A moving work table gets its air and signal lines from a cable chain on its left. The post on the table's left edge holds the chain's moving end and turns the two clamp air lines from horizontal to vertical.

Datum: the table's top, 79 left, 106 behind its middle; sizes are leftward, rearward, up. The table's edge lies 13 out, and its 4.5 mm holes are at 6.5, ±8. To the right a fixture plate begins 1 mm away.

The chain end is 24 wide and sits on a face 19 up. Its M3 screws are at 37.5 and 48.5, 5 back. A thin guard over the chain rests 40 up and needs two M3 threads at 14, 5 and 11 back.

Air: 0.6 MPa, push-in M5 fittings 10 across flats, entering from the rear and leaving at the top. Allow 20 N for a snagged tube. 300 a year.

Drilled passages let one solid piece carry both the chain and the air, with no separate manifold. It is milled from 6061-T6 in two set-ups, with the cross holes drilled in a jig, then tumbled and anodised.

The post is 28 by 28 and 40 high. Two lines, 14 mm apart, leave at least 2.4 mm between the corners of the 10 mm fittings. Each line is an M5 port in the rear, 30 up, that meets an M5 port from the top; the 4.2 mm drillings cross inside.

A shelf 6 thick runs out to 55 with its top 19 up, and takes the chain's M3 screws. Only 13 mm of the foot rests on the table. A 20 N pull down at the chain, 30 mm beyond the edge, loads the two M4 screws with about 92 N together, and the shelf sees about 2 MPa.

The model, in CadQuery:

```python
"""Left chain post."""

from math import pi, sin
import cadquery as cq

UP = (0, 0, 1)
DOWN = (0, 0, -1)
FRONT = (0, -1, 0)

PITCH = {3: 0.5, 4: 0.7}
CORE = {3: 2.5, 4: 3.3, 5: 4.2}
DECK_TOP = 165
Y_STROKE, Y_APART, Y_MIDDLE, Y_AHEAD = 400, 370, 344, 14  # bed and table stand ahead of stroke and saddle
Y_BED_T = 6
Y_SEAT = DECK_TOP + Y_BED_T
SADDLE_TOP = 45
TABLE_T, TABLE_Y = 10, Y_MIDDLE - Y_STROKE / 2 - Y_AHEAD
POST_X = 79
POST_Y = 106
POST_L = 28
POST_H = 40
POST_W, POST_PORTS, POST_PORT_Y, POST_PORT_Z, POST_SCREWS = 28, (7, 21), -4, 30, (6.5, (-8, 8))
CHAIN_COVER_SCREWS = (POST_W / 2, (5, 11))
CHAIN_W, CHAIN_R, CHAIN_BEND, CHAIN_UPPER, CHAIN_END, CHAIN_SCREWS = 24, 40, 5, 3, 22, (-5.5, 5.5)
Y_CHAIN_AT = (307, 152)
CHAIN_SCREW = 7


def blind(body, points, way, d, depth, core, beyond):
    """Holes finished to d, in a drilled hole that runs on and ends in the drill's point."""
    hole = (
        cq.Workplane("XZ")
        .polyline([
            (0, 0), (d / 2, 0), (d / 2, depth), (core / 2, depth),
            (core / 2, depth + beyond), (0, depth + beyond + 0.3 * core),
        ])
        .close()
        .revolve(360, (0, 0, 0), (0, 1, 0))
        .val()
    )
    for p in points:
        place = cq.Location(cq.Plane(origin=p, xDir=(1, 0, 0), normal=way))
        body = body.cut(cq.Workplane(obj=hole.moved(place)))
    return body


def tapped(body, points, way, size, depth):
    return blind(body, points, way, size, depth, CORE[size], 3 * PITCH[size])


def make_right_chain_post():
    """Carries the chain's moving end, and passes the clamp's two air lines from its back to its top."""
    shelf = DECK_TOP + 2 * CHAIN_R - Y_SEAT - SADDLE_TOP - TABLE_T
    chain_pitch = 2 * CHAIN_R * sin(pi / 2 / CHAIN_BEND)
    chain_end = CHAIN_SCREW - CHAIN_END - CHAIN_UPPER * chain_pitch
    chain_x = Y_CHAIN_AT[0] - Y_APART / 2 - POST_X
    chain_y = Y_CHAIN_AT[1] - chain_end - TABLE_Y - POST_Y

    post = cq.Workplane("XY").box(POST_W, POST_L, POST_H, centered=(False, True, False))
    post = post.union(
        cq.Workplane("XY", origin=(0, 0, shelf - 6))
        .box(chain_x + CHAIN_W / 2, POST_L, 6, centered=(False, True, False))
    )

    x, ys = POST_SCREWS
    post = tapped(post, [(x, y, 0) for y in ys], UP, 4, 12)
    x, ys = CHAIN_COVER_SCREWS
    post = tapped(post, [(x, y, POST_H) for y in ys], DOWN, 3, 6)
    post = post.cut(
        cq.Workplane("XY", origin=(chain_x, chain_y, shelf))
        .pushPoints([(x, 0) for x in CHAIN_SCREWS])
        .circle(3 / 2)
        .extrude(-6)
    )

    post = blind(post, [(x, POST_PORT_Y, POST_H) for x in POST_PORTS], DOWN, 5, 6, CORE[5], 8)
    post = blind(post, [(x, POST_L / 2, POST_PORT_Z) for x in POST_PORTS], FRONT, 5, 6, CORE[5], 15)
    return post.cut(
        cq.Workplane("XZ", origin=(0, -POST_L / 2, 0))
        .pushPoints([(x, POST_PORT_Z) for x in POST_PORTS])
        .circle(2.5 / 2)
        .extrude(-2)
    )


result = make_right_chain_post().mirror("YZ")
```
